Two of these lie along the top of a laboratory cabinet, one near each side, so that a second cabinet can stand there; each carries two welded steel stops, 20 mm wide, 50 mm long and 6 mm thick, with sockets for the upper cabinet's studs. Measured from the centre of the 620 × 620 mm top, the sockets lie 277 mm to the side and 278 mm to front and rear, and the top has holes for 4.2 mm tapping screws 290 mm to the side and 200 mm to front and rear. The upper cabinet weighs 143 kg loaded, about 350 N on each socket, and shakes while it runs; a 3 mm rubber pad lies between this part and the painted top. The yearly need is 800.

Four point loads of 350 N have to be spread along a thin cabinet top. A folded angle of 2 mm DC01 does that: a 46 mm flat on the rubber pad, with a 15 mm upstand along its inner edge. The upstand raises the section's stiffness from about 31 to 1,500 mm⁴, some fifty times that of the flat alone.

The rail is 616 mm long, 2 mm short of the top's edge at each end, and reaches past both stops. Its flat begins 4 mm from the inner edge, after the bend, and the 20 mm wide stops sit from there to 24 mm, so they weld to flat metal.

Two 4.5 mm holes take the tapping screws, 27 mm from the inner edge and clear of the stops. Laser and brake need no tool of their own, and one shape serves both sides when turned round.

The part in CadQuery (millimetres):

```python
"""Rail. The origin is on the underside at the inner edge, midway along, 263 mm to the side of the cabinet top's centre; x runs outward and z up."""

import cadquery as cq

SIDES = (-1, 1)
DEPTH = 620
RAIL_W = 46
RAIL_H = 15
RAIL_T = 2
RAIL_L = DEPTH - 4
RAIL_HOLES = [(RAIL_W / 2 + 4, s * 200) for s in SIDES]

# Bent sheet with an inside radius of RAIL_T
rail = (
    cq.Workplane("XZ")
    .moveTo(0, RAIL_H)
    .lineTo(0, 2 * RAIL_T)
    .tangentArcPoint((2 * RAIL_T, 0), relative=False)
    .lineTo(RAIL_W, 0)
    .lineTo(RAIL_W, RAIL_T)
    .lineTo(2 * RAIL_T, RAIL_T)
    .tangentArcPoint((RAIL_T, 2 * RAIL_T), relative=False)
    .lineTo(RAIL_T, RAIL_H)
    .close()
    .extrude(RAIL_L / 2, both=True)
)

result = (
    rail.copyWorkplane(cq.Workplane("XY", origin=(0, 0, RAIL_H)))
    .pushPoints(RAIL_HOLES)
    .hole(4.5)
)
```
